A lift-off cover is wanted for the top of a six-armed delivery drone that lives outdoors in sun and light rain, 100 a year. Take the centre of the seam as datum, nose toward -y: the belly pan's rim there is an oval from y -142 to 140 and 248 wide, with six lobes 46 wide to radius 186, every 60 degrees from +x. Under the cover are strapped packs to x ±73, y ±88, z 65, a 36 mm satellite receiver at y 106 with its top at z 131, and a camera looking forward with lenses at x ±25, z 47, through a smoked acrylic pane, 90 x 28 mm and 1 mm thick, that is glued inside the cover; propeller tips pass at radius 205. Four latches at (±120.5, -55), facing 16 degrees toward the nose, and (±117, 55), facing 20 degrees toward the tail, pull it down with about 50 N each through catches on two 2 mm rivets, 10 mm above the seam.

The cover is a large thin shell without undercuts, so I vacuum-form it in ASA, which stands sunlight well. One raised tool does for 100 a year. The wall is drawn at 1.5 mm. Forming stretches the sheet to about twice its area, 0.14 m² over a plan of 0.07 m², so it starts at 3 mm.

Everything narrows upward so that the shell leaves the tool. A dome clears the packs, and toward the tail it runs into a fin 140 mm high that covers the receiver. A plastic shell does not block the satellite signal.

Six hoods close the rim's lobes. They end at radius 186, 19 mm inside the propeller tips, and slope back into the dome, which also stiffens the edge between the latches. Their sides have 8 degrees of draft.

The catches need flat seats on a curved wall, so four pads 24 mm wide and 18 mm high swell out of it, leaning 5 degrees. Each has two 2.2 mm rivet holes, drilled in a jig. An 80 x 18 mm opening, routed after forming, lets both camera lenses look out. The pane laps it by 5 mm all round and keeps the rain out.

The part in CadQuery (millimetres):

```python
"""Canopy. z counts from the ground: the brief's datum, the centre of the seam, is at (0, 0, 343)."""

import math
import cadquery as cq

ARM_BEARINGS = [0, 60, 120, 180, 240, 300]
SEAM_Z = 343
CANOPY_WALL = 1.5
DOME = [(SEAM_Z, -142, 140, 124), (377, -139, 138, 121), (403, -132, 136, 115), (420, -119, 135, 104),
        (431, -96, 134, 84), (437, -48, 133, 58), (442, 4, 132, 43), (452, 36, 131, 34),
        (465, 56, 130, 28), (478, 72, 129, 25), (483, 82, 124, 18)]  # waterlines: z, nose, tail, half width
NOSE_FULLNESS, TAIL_FULLNESS = 2.4, 2.1  # 2 is an ellipse
HOOD_TIP, HOOD_HALF, HOOD_CORNER = 186, 23, 9
HOOD_SIDE = [(HOOD_TIP, SEAM_Z), (185, 349), (112, 390)]  # radius and z along the hood's ridge
WINDOW, WINDOW_Z, WINDOW_CORNER = (80, 18), 390, 6
LATCH_SPOTS = [(120.5, -55, -16), (117, 55, 20), (-117, 55, 160), (-120.5, -55, 196)]  # x, y, bearing of the pad
LATCH_LEAN = 5
LATCH_PAD_W, LATCH_PAD_H = 24, 18
LATCH_DROP = 6  # the lever's pivot below the seam
CATCH_RIVETS = [(16, -3.2), (16, 3.2)]
RIVET_HOLE = 2.2
ARMS = [cq.Location((0, 0, 0), (0, 0, 1), a) for a in ARM_BEARINGS]
PADS = [cq.Location((x, y, 0), (0, 0, 1), a) for x, y, a in LATCH_SPOTS]
LATCHES = [pad * cq.Location((0, 0, SEAM_Z), (0, 1, 0), 90 - LATCH_LEAN)
           * cq.Location((0, 0, 0), (0, 0, 1), 180) * cq.Location((-LATCH_DROP, 0, 0)) for pad in PADS]


def faired(rows, count=32):
    """Rows at even steps, on curves that pass through the given ones without overshooting."""
    steps = [math.dist(a, b) for a, b in zip(rows, rows[1:])]
    rates = [[(v - u) / h for u, v in zip(a, b)] for a, b, h in zip(rows, rows[1:], steps)]
    slopes = [rates[0], *([2 * p * q / (p + q) if p * q > 0 else 0 for p, q in zip(a, b)] for a, b in zip(rates, rates[1:])), rates[-1]]
    out = []
    for i in range(count):
        s, k = i * sum(steps) / (count - 1), 0
        while k < len(steps) - 1 and s > steps[k]:
            s, k = s - steps[k], k + 1
        t, h = s / steps[k], steps[k]
        out.append([(1 + 2 * t) * (1 - t) ** 2 * a + t * (1 - t) ** 2 * h * p + t * t * (3 - 2 * t) * b + t * t * (t - 1) * h * q
                    for a, b, p, q in zip(rows[k], rows[k + 1], slopes[k], slopes[k + 1])])
    return out


def waterline(z, nose, tail, half):
    """The dome's outline at one height: full at the nose, slimmer at the tail."""
    points = []
    for turn in map(math.radians, range(90, 450, 15)):
        c, s = math.cos(turn), math.sin(turn)
        n = TAIL_FULLNESS if s > 0 else NOSE_FULLNESS
        r = (abs(c) ** n + abs(s) ** n) ** (-1 / n)
        points.append(cq.Vector(half * r * c, (nose + tail) / 2 + (tail - nose) / 2 * r * s, z))
    return cq.Wire.assembleEdges([cq.Edge.makeSpline(points, periodic=True, parameters=list(range(len(points) + 1)))])


def dome(wall=0):
    """Dome and fin as one surface; with a wall, the room inside."""
    rows, lines = faired(DOME), []
    for k, (z, nose, tail, half) in enumerate(rows):
        a, b = rows[max(k - 1, 0)], rows[min(k + 1, len(rows) - 1)]
        inset = [wall * math.tan(math.atan2(b[0] - a[0], abs(b[i] - a[i])) / 2) for i in (1, 2, 3)]
        lines.append(waterline(z - wall, nose + inset[0], tail - inset[1], half - inset[2]))
    return cq.Solid.makeLoft(lines)


def blister(side, back, half, lean, corner, wall):
    """A drafted swelling that grows out of the dome along +x: a hood, or a pad for a catch."""
    normals = [cq.Vector(b[1] - a[1], a[0] - b[0], 0).normalized() for a, b in zip(side, side[1:])]
    sections = []
    for k, (x, z) in enumerate(side):
        m, n = normals[max(k - 1, 0)], normals[min(k, len(normals) - 1)]
        m = cq.Vector(0, 1, 0) if k == 0 else m
        x, z, _ = (cq.Vector(x, z, 0) - (m + n) * (wall / (1 + m.dot(n)))).toTuple()
        width = 2 * (half - wall - (z - SEAM_Z) * math.tan(math.radians(lean)))
        section = cq.Sketch().rect(x - back - wall, width).vertices().fillet(corner - wall)
        sections.append(section.moved(cq.Location(cq.Vector((x + back + wall) / 2, 0, z))))
    return cq.Workplane("XY").placeSketch(*sections).loft(ruled=True).val()


def canopy_body(wall=0):
    pad_top = (-LATCH_PAD_H * math.tan(math.radians(LATCH_LEAN)), SEAM_Z + LATCH_PAD_H)
    pad = blister([(0, SEAM_Z), pad_top, (-14, pad_top[1] + 12)], -26, LATCH_PAD_W / 2, LATCH_LEAN, 4, wall)
    hood = blister(HOOD_SIDE, 85, HOOD_HALF, 8, HOOD_CORNER, wall)
    return (
        cq.Workplane(obj=dome(wall))
        .union(cq.Workplane("XY").pushPoints(ARMS).eachpoint(lambda arm: hood.moved(arm)))
        .union(cq.Workplane("XY").pushPoints(PADS).eachpoint(lambda spot: pad.moved(spot)))
    )


outside, inside = canopy_body(), canopy_body(CANOPY_WALL)
window = (
    cq.Workplane("XZ", origin=(0, -100, WINDOW_Z))
    .rect(*WINDOW)
    .extrude(50)
    .edges("|Y")
    .fillet(WINDOW_CORNER)
)
rivets = (
    cq.Workplane("XY")
    .pushPoints([latch * cq.Location(cq.Vector(x, y, 0)) for latch in LATCHES for x, y in CATCH_RIVETS])
    .cylinder(8, RIVET_HOLE / 2)
)
canopy = outside.cut(inside).cut(window).cut(rivets)

result = canopy
```
